Service staff need a step beside the main frame of a port vehicle, above its equipment cabinets. Design the panel for one bay.

Datum: the outer web of a cross channel, at the height of its top.

1. The channel's top is 122 mm wide, and half of it belongs to the next panel.
2. The far support is an upright plate 1,497 mm away, to which the panel can be joined.
3. Across the vehicle there is 735 mm of room, from the frame's side outward.
4. Cabinet roofs lie 50 mm below the datum. Beyond 680 mm, a frame box hangs 150 mm above it.
5. One person with tools, 1.5 kN, may stand anywhere short of that box.
6. It must grip in rain, and its edges must show no sharp sheet.

We need 240 a year.

A flat 3 mm sheet, 715 mm wide, would see about 510 MPa from 1.5 kN near the middle of a 1,497 mm span. Folding both long edges down by 50 mm raises the section modulus from about 1,100 to 4,650 mm³, and the stress drops to 120 MPa while both folds share the load. With the load on a 200 mm square at one edge, the nearer fold takes 86% of it if the folds work alone, and sees about 207 MPa. S235, which yields at 235 MPa, is enough for that.

Between the folds it would not be. A plain sheet spans 709 mm there, and the same square at mid-width bends it with 228 N m. At the end over the channel only some 400 mm of the panel's length helps to carry that, or 616 mm³, so the sheet would see about 370 MPa and stay bent. A 47 x 5 mm flat bar on edge, cut from S235 plate, is therefore welded under the middle of the tread. The two rows of squares beside it leave 14 mm of flat sheet, room for the bar and a 3 mm weld on each side. The bar runs from end to end, stands on the channel and is welded to the upright plate. It halves the span: 95 N m on some 300 mm of length gives about 205 MPa. A person right over the bar loads it to 150 MPa at most.

The folds also serve as legs: they stand on the channel's top and lift the tread 50 mm above it, clear of the cabinets below and the frame box above. The panel is 1,556 mm long, so 59 mm of it rests on the channel and its other end meets the upright plate. Nothing carries that end from below, so the panel is welded to the plate, and to the channel too.

The turret press embosses ten rows of raised squares for grip, and a row of narrow ones along each edge, before the brake makes the two bends. The bends leave a rounded edge where people step. The bar is welded in after bending, in short runs on alternate sides, so that the tread stays flat.

The part in CadQuery (millimetres):

```python
"""End walkway, about the middle of its tread's top, with x toward the upright plate.
That point lies 719 beyond the channel's outer web, 50 above the channel's top and 372.5 out from the frame's side.
CROSS_TOP, OUTER_X and the WALK values are places on the vehicle, from its middle and from the ground."""

import cadquery as cq

T3, T5 = 3.04, 4.76
CHEQUER = 65
CHEQUER_PAD = 48
CHEQUER_HIGH = 1.5
EDGE_PAD, EDGE_PAD_Z = 12, 34                    # the chequer on a walkway's edge: so wide, and so far below its top
CROSS_TOP = 1935
OUTER_X = 2881
WALK_IN, WALK_OUT, WALK_TOP, WALK_SEAM = 560, 1275, 1985, 1325


def block(length, wide, low, high):
    """A block centred in x and y, from low to high."""
    return cq.Workplane("XY", origin=(0, 0, low)).box(length, wide, high - low, centered=(True, True, False))


def chequer(body, plane, t, length, rows, wide=CHEQUER_PAD):
    columns = int((length - 50) // CHEQUER)
    pad = (
        cq.Workplane("XY")
        .rect(CHEQUER_PAD + 2 * CHEQUER_HIGH, wide + 2 * CHEQUER_HIGH)
        .workplane(offset=CHEQUER_HIGH)
        .rect(CHEQUER_PAD, wide)
        .loft(ruled=True)
        .val()
    )
    cells = [((i - (columns - 1) / 2) * CHEQUER, (j - (rows - 1) / 2) * CHEQUER) for i in range(columns) for j in range(rows) if (i + j) % 2 == 0]
    face = cq.Workplane(plane)
    raised = face.pushPoints(cells).eachpoint(lambda loc: pad.moved(loc), True)
    pressed = face.workplane(offset=-t).pushPoints(cells).eachpoint(lambda loc: pad.moved(loc), True)
    return body.union(raised).cut(pressed)


length = OUTER_X - WALK_SEAM

wide, low = WALK_OUT - WALK_IN, CROSS_TOP - WALK_TOP

inside = block(length, wide - 2 * T3, low, -T3).edges("|X and >Z").fillet(5)
body = block(length, wide, low, 0).edges("|X and >Z").fillet(5 + T3).cut(inside)
body = body.union(block(length, T5, low, -T3))  # the bar under the tread's middle, welded in after bending

body = chequer(body, cq.Plane.XY(), T3, length, 10)
for s in (-1, 1):
    edge = cq.Plane(origin=(0, s * wide / 2, -EDGE_PAD_Z), xDir=(1, 0, 0), normal=(0, s, 0))
    body = chequer(body, edge, T3, length, 1, wide=EDGE_PAD)

result = body
```
